- Fixed stub axle on which the rear wheel of a small tracked robot turns.
- Datum: the outer face of the hull's side wall; distances run outward.
- Wall: aluminium, 3 mm thick, with an 8.2 mm hole. An M8 washer and lock nut, 10.8 mm together, fit inside.
- Wheel: 20 mm long at its middle, from 9.1 to 29.1 mm, with a plain bush of 8 mm bore and 16 mm length. It needs 0.2 mm of float at each end.
- Outside the wheel come a washer 1.6 mm thick and a set collar of 6 mm bore and 8 mm length. The track's outer edge is at 39.5 mm, and nothing may pass it.
- Load: up to 700 N across the axle at 14.1 mm, estimated for a drop.
- Rain, sand and no regular care.

With the load hanging 14.1 mm off a thin wall, the joint at the wall matters most. The moment is 700 × 14.1 = 9,870 N mm. I turn the axle from 14 mm stainless hexagon and leave 5.5 mm of it as a flange, which also takes the spanner. The flange bears out to 7 mm from the axis. Taken as a 14 mm ring round the 8.2 mm hole, its face has an area of 101 mm² and a section modulus of 238 mm³, so the M8 stud must pull with 9,870 × 101 / 238 = 4.2 kN to keep the joint shut all round. Tightening to 10 N m beyond the lock nut's own drag gives about 6 kN, 1.4 times that.

The stud is 16 mm long and passes wall, washer and nut with 2.2 mm over. Next to the hexagon a 12 mm shoulder ends at 8.9 mm and places the wheel. The journal is 7.96 mm for a running fit in the bush. At its root it sees 700 × 5.2 / 49.5 = 74 MPa.

A step at 29.3 mm stops the washer, so the collar cannot pinch the wheel. The 5.96 mm end finishes level with the track's edge.

CAD program (FreeCAD, mm):

```python
"""Idler axle. z = 0 bears on the hull's side; the M8 stud points inward."""

import math

import FreeCAD as App
import Part
from FreeCAD import Vector

LEAD_IN = 0.5
WIDTH = 241
WHEEL_T = 10
TRACK_W = 50.8
TRACK_X = (WIDTH - TRACK_W) / 2
WHEEL_X = TRACK_X - WHEEL_T / 2
HULL_W = 162
SIDE_X = HULL_W / 2
SLIP = 0.04  # off a shaft or pilot that slides in
DISC_T = 10
AXLE_D = 8
BUSH_D = 12
END_FLOAT = 0.2
AXLE_HEX = 14
AXLE_HEX_L = 5.5
AXLE_STUD = 16
AXLE_END_D = 6
AXLE_SHOULDER = WHEEL_X - END_FLOAT - SIDE_X
AXLE_STEP = AXLE_SHOULDER + WHEEL_T + DISC_T + 2 * END_FLOAT
AXLE_TIP = WIDTH / 2 - SIDE_X


def turned(*profile):
    """A solid of revolution about z through the points (diameter, z)."""
    points = [Vector(d / 2, 0, z) for d, z in profile]
    face = Part.Face(Part.makePolygon(points + points[:1]))
    return face.revolve(Vector(0, 0, 0), Vector(0, 0, 1), 360)


journal, end, c = AXLE_D - SLIP, AXLE_END_D - SLIP, LEAD_IN
axle = turned((0, -AXLE_STUD), (AXLE_D - 2, -AXLE_STUD), (AXLE_D, 1 - AXLE_STUD), (AXLE_D, 0), (BUSH_D, 0), (BUSH_D, AXLE_SHOULDER), (journal, AXLE_SHOULDER),
              (journal, AXLE_STEP - 0.3), (journal - 0.6, AXLE_STEP), (end, AXLE_STEP), (end, AXLE_TIP - c), (end - 2 * c, AXLE_TIP), (0, AXLE_TIP))

corner_r = AXLE_HEX / 2 / math.cos(math.radians(30))
corners = [Vector(corner_r * math.cos(math.radians(60 * i)), corner_r * math.sin(math.radians(60 * i)), 0) for i in range(6)]
hexagon = Part.Face(Part.makePolygon(corners + corners[:1])).extrude(Vector(0, 0, AXLE_HEX_L))

result = axle.fuse(hexagon).removeSplitter()
Part.show(result)
```
